- This is the backbone of the fork that holds a grinder's front roller. It swings by 0.5 degree each way about an upright pin to centre the belt.
- Datum: the pin's axis, 12 mm in diameter. The bracket around it leaves 20.6 mm of height, including a shim of about 0.5 mm, and 15 mm to the left of the axis.
- The roller's axis lies 178 mm ahead, its middle 29 mm to the right. Rollers are up to 74 mm in diameter.
- Two 9 mm side plates carry the roller's bearings. Their inner faces are 122 mm apart, centred on the roller, and their rear edges lie 116 mm ahead of the pin.
- A 10 mm tail plate, on which the tracking knob and spring act, joins a flank 12 mm left of the axis. It starts 142 mm behind the pin.
- Load: 500 N of belt pull and 200 N of feed, straight backward at the roller's middle.
- Grit; 400 a year.

All its joints lie in one level plane, so the arm can be a flat profile: 20 mm S235 plate, laser cut, with the pin's bore reamed. At 20 mm the plate fills the bracket but for the shim and 0.1 mm of play. Rolled plate may come up to about 1 mm thicker, and then it doesn't enter the bracket's 20.6 mm: any over 20.4 mm must be milled on top to 20 mm, for 25 mm ahead of the pin and behind it. Thinner plate gets a thicker shim. It is blackened, as a paint layer would jam there.

**Crossbar.** It is 122 mm long and sets the distance of the side plates. At 20 mm deep, its front face stays 42 mm behind the roller's axis, 5 mm clear of the largest roller.

**Gusset.** The pin is off centre, so the right half is much the longer. A slope deepens the bar there from 20 to 80 mm at the arm, with a 20 mm radius at its foot.

**Arm.** It is 24 mm wide. The load passes 29 mm beside the pin: 700 N x 29 mm = 20.3 N m. Across the 12.03 mm bore that gives 12 MPa of bending and 3 MPa of direct stress.

**Rear end.** It reaches 174 mm behind the pin, so the tail plate overlaps it by 32 mm for welding.

The model, in build123d:

```python
"""Roller arm."""

from math import acos, sin, tan
from build123d import *

CUT = Mode.SUBTRACT
BEARING_X = 61
CROSSBAR_Y, ARM_T, ARM_W, ARM_END, ARM_GUSSET = (-416, -396), 20, 24, -106, 60
TRACK_X = -29
TRACK_Y = -280
TRACK_PIN = 12
TRACK_BORE = TRACK_PIN + 0.03  # runs on a bought dowel


def outline(*corners):
    """A face through corners (u, v) or (u, v, radius)."""
    points, ends, edges = [Vector(c[0], c[1]) for c in corners], [], []
    for k, corner in enumerate(corners):
        here, radius = points[k], corner[2] if len(corner) > 2 else 0
        back, on = (points[k - 1] - here).normalized(), (points[(k + 1) % len(points)] - here).normalized()
        half = acos(max(-1, back.dot(on))) / 2
        ends.append((here + back * radius / tan(half), here + on * radius / tan(half)))
        if radius:
            edges.append(Edge.make_three_point_arc(ends[k][0], here + (back + on).normalized() * radius * (1 / sin(half) - 1), ends[k][1]))
    edges += [Edge.make_line(a[1], b[0]) for a, b in zip(ends, ends[1:] + ends[:1]) if (a[1] - b[0]).length > 1e-6]
    face = Face(Wire.combine(edges)[0])
    return face if face.normal_at().Z > 0 else -face


def prism(face, plane, length, mode=Mode.ADD):
    extrude(plane * face, amount=length, dir=plane.z_dir, mode=mode)


def rounds(d, plane, length, places=((0, 0),), mode=Mode.ADD):
    for place in places:
        prism(Pos(*place) * Face(Wire.make_circle(d / 2)), plane, length, mode)


def holes(d, plane, depth, places=((0, 0),)):
    rounds(d, plane, depth, places, CUT)


a, b = -BEARING_X - TRACK_X, BEARING_X - TRACK_X
(near, far), end, half = [y - TRACK_Y for y in CROSSBAR_Y], ARM_END - TRACK_Y, ARM_W / 2
with BuildPart() as arm:
    prism(outline((a, near), (b, near), (b, far), (half, far + ARM_GUSSET, 20), (half, end), (-half, end), (-half, far, 5), (a, far)), Plane.XY.offset(-ARM_T / 2), ARM_T)
    holes(TRACK_BORE, Plane.XY.offset(-ARM_T / 2), ARM_T)

result = arm.part
```
